A racing quadcopter's electronics cell needs a lid that also carries the camera cage. Yearly need: 500.

Measured from the plate's centre, x sideways, y aft:
- Four M2 screws, 18.03 mm out on the x and y axes, clamp the cell.
- Arm strips 1.5 mm thick cross 25 mm out on the same axes. Their tabs, 4.2 mm long and 1.5 mm deep, enter from below at 51.2 degrees to either side of the axis.
- Two cage plates, 1.5 mm thick, stand at x = ±7.75. Each has tabs 3.6 mm long at y = ±7 and an M2 screw from below at y = 0.
- An antenna plug at (2.5, 4.5) below the plate is pressed on from above with a straight tool.
- Three 0.6 mm camera wires pass near (-3.6, -13), and a 1.9 mm antenna cable near (4.5, 15.5).
- Low mass; outdoor use.

Everything here is a hole in a flat sheet, so one routing set-up in 1.5 mm phenolic laminate does it. The plate lies underside up, because the arm tabs enter from that face and their slots need a 0.3 mm chamfer there.

A central hatch of 10 x 17.2 mm gives the tool a straight way to the antenna plug. It is as wide as the cage allows: 1.65 mm of laminate remains between it and the cage's screw holes. Windows ahead and behind pass the camera wires and the antenna cable, and side windows take out further mass. Each window is cut back round the clamp screws, so that a boss of 3 mm radius joins every screw to its lobe.

The arm slots are 5.4 x 1.6 mm and the cage slots 4.8 x 1.6 mm, each 1.2 mm longer than its tab to suit round ends. Window corners have 0.8 mm radius for the cutter. Four 2.4 mm holes lie inboard of the crossings.

The model, in CadQuery:

```python
"""Top plate. Drawn with its underside up."""

import math
import cadquery as cq

SHEET = 1.5
SLOT = SHEET + 0.1  # set from the measured sheet of each batch
SLOT_OVER = 1.2  # a slot is so much longer than its tab, whose corners then stand 0.08 from its round ends along the slot, and 0.02 at the nearest
LEAD_IN = 0.3
CUTTER_R = 0.8  # least inside radius of a routed plate
M2_CLEAR = 2.2
CROSS_R = 25
BOW_R = 165
POST_TAB = 4.2
CROSS_U = CROSS_R / math.sqrt(2)
CROSS_ANGLE = math.degrees(math.asin(CROSS_U / BOW_R))
DIAMOND = 26.6
LOBE_W, LOBE_TIP, LOBE_R = 8.2, 29, 2.4
CROSS_SLOT = POST_TAB + SLOT_OVER
STACK_PITCH = 25.5  # the 25.5 mm pattern of all-in-one boards
STACK_R = STACK_PITCH / math.sqrt(2)
STACK_BOSS = 3
SPARE_R, SPARE_D = 21.4, 2.4
SIDE_WINDOW = [(10.8, 1.2), (21.3, 1.2), (10.8, 11.7)]
END_WINDOW = [(-5, 10.5), (5, 10.5), (5, 14.5), (7, 16.2), (3.4, 19.8), (-3.4, 19.8), (-7, 16.2), (-5, 14.5)]
HATCH_W, HATCH_L = 10, 17.2
BAY = 14  # the 14 mm bay of nano cameras
CAGE_X = (BAY + SHEET) / 2
CAGE_TAB, CAGE_TAB_PITCH = 3.6, 14  # two tabs enter the top plate


def tab_slot(length):
    """What a slot for a strip's tab takes out of a plate. Its mouth is chamfered on top, where the tab enters."""
    mouth = (
        cq.Workplane("XY", origin=(0, 0, SHEET - LEAD_IN))
        .slot2D(length, SLOT)
        .extrude(LEAD_IN, taper=-45)
    )
    return cq.Workplane("XY").slot2D(length, SLOT).extrude(SHEET - LEAD_IN).union(mouth)


def centre_outline():
    """The plate's diamond, with a lobe over each crossing."""
    return (
        cq.Workplane("XY")
        .polygon(4, 2 * DIAMOND)
        .extrude(SHEET)
        .union(cq.Workplane("XY").rect(2 * LOBE_TIP, LOBE_W).extrude(SHEET))
        .union(cq.Workplane("XY").rect(LOBE_W, 2 * LOBE_TIP).extrude(SHEET))
        .edges("|Z")
        .filter(lambda e: e.Center().Length < DIAMOND)
        .fillet(2)
        .edges("|Z")
        .filter(lambda e: e.Center().Length > LOBE_TIP)
        .fillet(LOBE_R)
    )


outline, slot = centre_outline(), tab_slot(CROSS_SLOT)

windows = cq.Workplane("XY")
for sy in (1, -1):
    for sx in (1, -1):
        windows = windows.polyline([(sx * x, sy * y) for x, y in SIDE_WINDOW]).close()
    windows = windows.polyline([(x, sy * y) for x, y in END_WINDOW]).close()
windows = (
    windows.extrude(SHEET)
    .cut(cq.Workplane("XY").polarArray(STACK_R, 0, 360, 4).circle(STACK_BOSS).extrude(SHEET))
    .cut(
        cq.Workplane("XY")
        .polarArray(STACK_R + STACK_BOSS, 0, 360, 4)
        .rect(2 * STACK_BOSS, 2 * STACK_BOSS - 1)
        .extrude(SHEET)
    )
    .faces(">Z")
    .wires()
    .toPending()
    .offset2D(-CUTTER_R)  # in and out again rounds the corners for the cutter
    .offset2D(CUTTER_R)
    .extrude(-SHEET, combine=False)
)

hatch = cq.Workplane("XY").rect(HATCH_W, HATCH_L).extrude(SHEET).edges("|Z").fillet(1.2)

plate = (
    outline.cut(windows)
    .cut(hatch)
    .polarArray(STACK_R, 0, 360, 4)
    .circle(M2_CLEAR / 2)
    .cutBlind(SHEET)
    .polarArray(SPARE_R, 0, 360, 4)
    .circle(SPARE_D / 2)
    .cutBlind(SHEET)
    .pushPoints([(-CAGE_X, 0), (CAGE_X, 0)])
    .circle(M2_CLEAR / 2)
    .cutBlind(SHEET)
    .rarray(2 * CAGE_X, CAGE_TAB_PITCH, 2, 2)
    .slot2D(CAGE_TAB + SLOT_OVER, SLOT, 90)
    .cutBlind(SHEET)
)
for k in range(4):
    for way in (1, -1):
        plate = plate.cut(
            slot.rotate((0, 0, 0), (0, 0, 1), way * (45 + CROSS_ANGLE))
            .translate((CROSS_R, 0, 0))
            .rotate((0, 0, 0), (0, 0, 1), 90 * k)
        )

result = plate
```
